For a laser-welding head: a cooler that draws stray heat out of the head's aluminium body.

- It lies against one flat side of the body, 50 mm wide.
- Datum: the lower of two M3 threads on that side's centre line; the other is 24 mm above it.
- Cooling water at up to 4 bar comes and goes by two 6 mm tubes from above. Their push-in fittings have M5 threads 4 mm long and are 10 mm across.
- Room: from 45 mm below the datum to 70 mm above it. Higher up, an adjusting screw must stay in reach.
- The head swings with a robot arm, so low mass helps.
- The water must not leak onto the optics nearby.
- Yearly need: 100.

Heat must cross a flat joint into water, and the water must turn back to leave at the same end. Three drilled holes do this without a cover or gasket: two run down 40 mm from the top, 20 mm apart, and one crosses them 15 mm above the datum. The cross hole's mouth is tapped M5 and plugged, so it is the only opening besides the two ports.

The block is 36 x 14 x 65 mm, from 15 mm below the datum to 50 mm above. The holes are 4.2 mm, the drill for M5, so ports and passages need one size. They leave 4.9 mm of wall to front and back, ample for 4 bar.

The 20 mm pitch gives two 10 mm fittings room side by side, and lets the M3 screws pass between the channels through 3.4 mm holes.

6061-T6 conducts well and is light. It is milled from bar, drilled in a jig, and anodised against the water.

The part in build123d (millimetres):

```python
"""Water block. z points up from the tip of the head's nozzle; the datum, the lower M3 thread, lies at (0, -25, 250) on the body's side y = -25."""

from build123d import *

PITCH = {3: 0.5, 4: 0.7, 5: 0.8, 6: 1, 8: 1.25, 10: 1.5, 12: 1.75, 16: 2}
CLEARANCE = {3: 3.4, 4: 4.5, 5: 5.5, 6: 6.6, 8: 9, 10: 11, 12: 13.5}
HEAD_W = 50
PORT_TAP_L = 5.3
WATER_BLOCK = (36, 14, 65)
WATER_BLOCK_Z = 235
WATER_SCREW_Z = (250, 274)
WATER_X, WATER_D, WATER_CROSS_Z = 10, 4.2, 265
UP = (Align.CENTER, Align.CENTER, Align.MIN)


def facing(origin, way):
    return Plane(origin, z_dir=way).location


def drill(places, d, depth):
    with Locations(*places), Locations((0, 0, -depth)):
        Cylinder(d / 2, depth + 0.2, align=UP, mode=Mode.SUBTRACT)


def tap(places, m, depth, blind=True, pitch=None):
    """Tapped holes; a blind one is drilled three pitches deeper."""
    drill(places, m, depth)
    if blind:
        pitch = pitch or PITCH[m]
        drill(places, m - pitch, depth + 3 * pitch)


def on_head(side, points, off=0):
    """Places on the head body's front ("x") or on one of its sides (1, -1), or off that far."""
    half = HEAD_W / 2 + off
    if side == "x":
        return [facing((half, y, z), (1, 0, 0)) for y, z in points]
    return [facing((x, side * half, z), (0, side, 0)) for x, z in points]


WATER_SCREWS = [(0, z) for z in WATER_SCREW_Z]
WATER_Y = -(HEAD_W + WATER_BLOCK[1]) / 2
WATER_PORTS = [Pos(side * WATER_X, WATER_Y, WATER_BLOCK_Z + WATER_BLOCK[2]) for side in (-1, 1)]
WATER_PLUG = facing((WATER_BLOCK[0] / 2, WATER_Y, WATER_CROSS_Z), (1, 0, 0))
WATER_WAYS = [(WATER_PORTS, WATER_BLOCK_Z + WATER_BLOCK[2] - WATER_CROSS_Z + 5), ([WATER_PLUG], WATER_BLOCK[0] / 2 + WATER_X + 4.5)]

w, d, h = WATER_BLOCK
with BuildPart() as block:
    with Locations((0, WATER_Y, WATER_BLOCK_Z)):
        Box(w, d, h, align=UP)
    for places, depth in WATER_WAYS:
        drill(places, WATER_D, depth)
    tap([*WATER_PORTS, WATER_PLUG], 5, PORT_TAP_L, blind=False)
    drill(on_head(-1, WATER_SCREWS, d), CLEARANCE[3], d)

result = block.part
```
